This compound gear lies low in the gear train of a miniature servo, on a fixed 1.2 mm steel pin, and turns at up to 2,250 rpm with 8 N·mm at stall. Heights count from the top of the floor boss that it rests on, 3.2 mm across and 0.5 mm high: an acetal pinion with 12 teeth (module 0.25, shift 0.4), 6.8 mm away, drives it between 0.02 and 1.10 mm, and it drives an acetal wheel with 36 teeth (module 0.3, shift -0.35), 7.2 mm away and 152° round the pin, between 1.10 and 2.15 mm. The pressure angle is 22.5°, another gear lies above at 2.45 mm, and neighbouring hubs leave a radius of 5.7 mm. Yearly need: 200,000, running greased.

Both mates are acetal, so this gear is nylon, PA6, for low wear against them. One injection shot forms wheel and pinion.

The wheel is about as large as the room allows. With 42 teeth it gives 3.5:1 and is 11.0 mm across, which leaves 0.2 mm to the neighbouring hubs. Its face is only 0.8 mm, because the next wheel passes close above it.

The 12-tooth pinion of module 0.3 carries 8 / 1.8 = 4.4 N. Over the 1.05 mm mesh that is about 28 MPa, which plain nylon bears, so glass would add only wear on the mates.

The bore is 1.25 mm, for 0.05 mm of play on the pin. The gear rests on a ring round the bore; outside it the underside is recessed by 0.12 mm, but for a 0.8 mm pad with the gate, 3 mm from the axis. The pad is level with the ring, but runs outside the boss and 0.5 mm above the floor, so the gate's stub doesn't rub. At the top a 2.3 mm collar meets the gear above and keeps the tooth ends from rubbing.

The model, in build123d:

```python
"""Second gear. The pin's axis is Z; the top of the floor boss, from which the brief counts heights, lies at Z = 18.35."""

from collections import namedtuple
from math import acos, atan2, cos, degrees, pi, radians, sin, sqrt, tan
from build123d import *

Mesh = namedtuple("Mesh", "module pinion wheel shift addenda centres z face")
PIN_OFFSET = 7.2
MESH_1 = Mesh(0.2, 10, 23, 0.4, (0.9, 1.3), 3.3, 19.45, 1.0)
MESH_2 = Mesh(0.25, 12, 42, 0.4, (0.95, 1.2), 6.8, 18.4, 0.8)
MESH_3 = Mesh(0.3, 12, 36, 0.35, (0.95, 1.05), PIN_OFFSET, 19.45, 1.05)
MESH_4 = Mesh(0.45, 8, 24, 0.4, (0.9, 1.0), PIN_OFFSET, 20.8, 1.7)
PRESSURE_ANGLE = radians(22.5)
BACKLASH = 0.04
TIP_CLEARANCE = 0.22  # modules
THRUST, THRUST_WIDTH, END_PLAY, RUNNING, BORE_BREAK = 0.12, 0.55, 0.1, 0.05, 0.1  # a thrust collar; play along and across a pin
WEB_R, WEB_RECESS = (1.5, 4.3), 0.12
GEAR_GATE, GEAR_GATE_D = (3.0, -0.25), 0.8  # the gate's pad, left standing in the recess
FIRST_GATE, GATE_WELL_D, GATE_WELL_DEPTH = (-1.3, 0), 0.9, 0.3  # a gate well for a gear with its pinion under the wheel; not used here
OUTPUT_AXIS, MIDDLE_AXIS, MOTOR_AXIS = (0, 0), (0, -PIN_OFFSET), (0, -14.2)
REACH = MIDDLE_AXIS[1] - MOTOR_AXIS[1]
ALONG = (MESH_2.centres**2 - MESH_1.centres**2 + REACH**2) / (2 * REACH)
FIRST_AXIS = (sqrt(MESH_2.centres**2 - ALONG**2), MIDDLE_AXIS[1] - ALONG)
MIDDLE_PIN_D = 1.2
SECOND_HUB = (MESH_2.z, MESH_4.z - END_PLAY / 2)


def bearing_to(a, b):
    """Direction from axis a to axis b, in degrees."""
    return degrees(atan2(b[1] - a[1], b[0] - a[0]))


def polar(r, angle):
    return r * cos(angle), r * sin(angle)


def level(z):
    return Plane.XY.offset(z)


def toothed(module, teeth, shift, turn, addendum, dedendum):
    """Involute spur outline with round roots; one tooth points along turn."""
    pitch_r = module * teeth / 2
    base_r, tip_r, root_r = pitch_r * cos(PRESSURE_ANGLE), pitch_r + module * (addendum + shift), pitch_r - module * (dedendum - shift)
    start_r = max(base_r, root_r + 0.3 * module)
    thickness = module * (pi / 2 + 2 * shift * tan(PRESSURE_ANGLE)) - BACKLASH / 2

    def half(r):
        roll = acos(min(base_r / r, 1))
        return thickness / (2 * pitch_r) + tan(PRESSURE_ANGLE) - PRESSURE_ANGLE - tan(roll) + roll

    radii = [start_r + (tip_r - start_r) * t for t in (0, 0.12, 0.35, 0.65, 1)]
    step = 2 * pi / teeth
    with BuildSketch(mode=Mode.PRIVATE) as outline:
        with BuildLine():
            for k in range(teeth):
                a = radians(turn) + k * step
                Spline(*[polar(r, a - half(r)) for r in radii])
                ThreePointArc(polar(tip_r, a - half(tip_r)), polar(tip_r, a), polar(tip_r, a + half(tip_r)))
                Spline(*[polar(r, a + half(r)) for r in reversed(radii)])
                ThreePointArc(polar(start_r, a + half(start_r)), polar(root_r, a + step / 2), polar(start_r, a + step - half(start_r)))
        make_face()
    return outline.sketch


def pinion_outline(mesh, turn):
    own, mate = mesh.addenda
    return toothed(mesh.module, mesh.pinion, mesh.shift, turn, own, mate + TIP_CLEARANCE)


def wheel_outline(mesh, axis, driver):
    mate, own = mesh.addenda
    shift = mesh.centres / mesh.module - (mesh.pinion + mesh.wheel) / 2 - mesh.shift
    return toothed(mesh.module, mesh.wheel, shift, bearing_to(axis, driver) + 180 / mesh.wheel, own, mate + TIP_CLEARANCE)


def discs(places, d, z):
    with BuildSketch(level(z), mode=Mode.PRIVATE) as outline:
        with Locations(*places):
            Circle(d / 2)
    return outline.sketch


def rim(part, axis, d, z):
    """The circular edges of diameter d about an axis, at height z."""
    return part.edges().filter_by(GeomType.CIRCLE).filter_by(lambda e: abs(e.radius - d / 2) < 0.02 and (e.arc_center - Vector(*axis, z)).length < 0.01)


def annulus(radii, z):
    return discs([(0, 0)], 2 * radii[1], z) - discs([(0, 0)], 2 * radii[0], z)


axis = MIDDLE_AXIS
driver = FIRST_AXIS
driven = OUTPUT_AXIS
wheel_mesh = MESH_2
pinion_mesh = MESH_3
hub = SECOND_HUB
pin_d = MIDDLE_PIN_D

low, high = wheel_mesh.z, wheel_mesh.z + wheel_mesh.face
upright = pinion_mesh.z > low
pinion, collar_z = ((high, hub[1] - THRUST), hub[1] - THRUST) if upright else ((hub[0] + THRUST, low), hub[0])
with BuildPart() as gear:
    extrude(Pos(Z=low) * wheel_outline(wheel_mesh, axis, driver), wheel_mesh.face)
    extrude(Pos(Z=pinion[0]) * pinion_outline(pinion_mesh, bearing_to(axis, driven)), pinion[1] - pinion[0])
    extrude(discs([(0, 0)], pin_d + 2 * THRUST_WIDTH, collar_z), THRUST)
    if upright:
        web = annulus(WEB_R, low) - discs([GEAR_GATE], GEAR_GATE_D, low)
        extrude(web, WEB_RECESS, dir=(0, 0, 1), mode=Mode.SUBTRACT)
    else:
        extrude(discs([FIRST_GATE], GATE_WELL_D, high), -GATE_WELL_DEPTH, mode=Mode.SUBTRACT)
    extrude(discs([(0, 0)], pin_d + RUNNING, hub[0]), hub[1] - hub[0], mode=Mode.SUBTRACT)
    chamfer([e for z in hub for e in rim(gear, (0, 0), pin_d + RUNNING, z)], BORE_BREAK)

result = gear.part
```
